First gear of a toy's drive, fast on the motor's shaft at about 15,000 rpm. The motor gives 0.74 mN m at stall. Measured from its front face, the 1 mm steel shaft ends at 4 mm, and carries a knurl 1.08 mm across from 1.3 to 3.7 mm.

It drives a PA6 gear with 30 teeth, module 0.4, 20 degree pressure angle and a profile shift of -0.4. The centres are 7.75 mm apart, and that gear's teeth lie between 1.7 and 3.4 mm from the motor's face. The ratio is to be 3.33:1. The motor goes in with this part already on it, through a 5.2 mm hole. Some grease, no other care for life. Two per toy, 200,000 a year.

A ratio of 3.33:1 against 30 teeth means 9 teeth. So few would be badly undercut at the root, so I shift the profile by +0.4, which matches the wheel's -0.4. The tips are cut short at 4.6 mm across, which keeps them from becoming sharp and passes the 5.2 mm hole.

Acetal runs well on PA6 with little grease, and moulds accurately at this size. The tooth load is only 0.74/1.8 = 0.41 N.

The bore is 0.98 mm, a light press on the plain shaft; the knurl bites into it and carries the torque. Between the knurl and the tooth roots 0.86 mm of material remains. The width of 2.5 mm covers the wheel's 1.7 mm with some to spare at both ends, and lets the pinion be pressed on until it is flush with the shaft's end.

CAD program (build123d, mm):

```python
"""Pinion. z runs outward from the end that faces the motor, 1.5 mm from the motor's front face; the bore's lead-in is at that end."""

import functools
import math
from build123d import *

LEAD_IN = 0.3  # chamfer at the mouths of bores and pockets
MODULE, PRESSURE, SHIFT = 0.4, 20, 0.4
THINNING, DEDENDUM = {SHIFT: 0.04, -SHIFT: 0.09}, {SHIFT: 1.4, -SHIFT: 1.25}  # of a pinion's and a wheel's teeth
PINION_Z = 9


def polar(r, angle):
    return (r * math.cos(math.radians(angle)), r * math.sin(math.radians(angle)))


AXLE = (0, 0)
MOTOR_SHAFT_D = 1
PINION_W, PINION_PRESS = 2.5, 0.02  # pressed on at the bench, until the anvil meets the shaft's end
CUT = Mode.SUBTRACT


def turned(points, axis=Axis.Z, mode=Mode.ADD):
    """Revolves a polygon: (radius, z) about Z, or (X, radius) about X."""
    with BuildSketch(Plane.XZ, mode=Mode.PRIVATE) as section:
        with BuildLine():
            Polyline(*points, close=True)
        make_face()
    return revolve(section.sketch, axis, mode=mode)


def hole(at, d, start, end, plane=Plane.XY, slope=0):
    """A hole along the plane's normal, with a lead-in at its mouth."""
    depth, foot = abs(end - start), Plane(plane.from_local_coords((*at, start)), plane.x_dir, plane.z_dir * (end - start))
    with BuildPart() as core:
        turned([(0, 0), (d / 2 + LEAD_IN, 0), (d / 2, LEAD_IN), (d / 2 - slope * depth, depth), (0, depth)])
    add(foot * core.part, mode=CUT)


def teeth(count, shift):
    """An involute spur gear with a tooth on +x."""
    pitch_r, angle = MODULE * count / 2, math.radians(PRESSURE)
    base_r, tip_r, root_r = pitch_r * math.cos(angle), pitch_r + MODULE * min(1 + shift, 1.25), pitch_r - MODULE * (DEDENDUM[shift] - shift)
    involute = lambda r: math.tan(math.acos(min(base_r / r, 1))) - math.acos(min(base_r / r, 1))
    thick = MODULE * (math.pi / 2 + 2 * shift * math.tan(angle)) - THINNING[shift]
    half = lambda r: math.degrees(thick / (2 * pitch_r) + involute(pitch_r) - involute(r))
    radii = [max(base_r, root_r) + (tip_r - max(base_r, root_r)) * share for share in (0, 0.2, 0.55, 1)]
    with BuildSketch() as gear:
        with BuildLine():
            for middle in (360 * k / count for k in range(count)):
                for way in (-1, 1):
                    Spline(*[polar(r, middle + way * half(r)) for r in radii])
                    if root_r < base_r:
                        Line(polar(root_r, middle + way * half(root_r)), polar(base_r, middle + way * half(root_r)))
                Line(polar(tip_r, middle - half(tip_r)), polar(tip_r, middle + half(tip_r)))
                ThreePointArc(polar(root_r, middle + half(root_r)), polar(root_r, middle + 180 / count), polar(root_r, middle + 360 / count - half(root_r)))
        make_face()
    return gear.sketch


@functools.cache
def make_pinion():
    with BuildPart() as pinion:
        extrude(teeth(PINION_Z, SHIFT), PINION_W)
        hole(AXLE, MOTOR_SHAFT_D - PINION_PRESS, 0, PINION_W)
    return pinion.part


result = make_pinion()
```
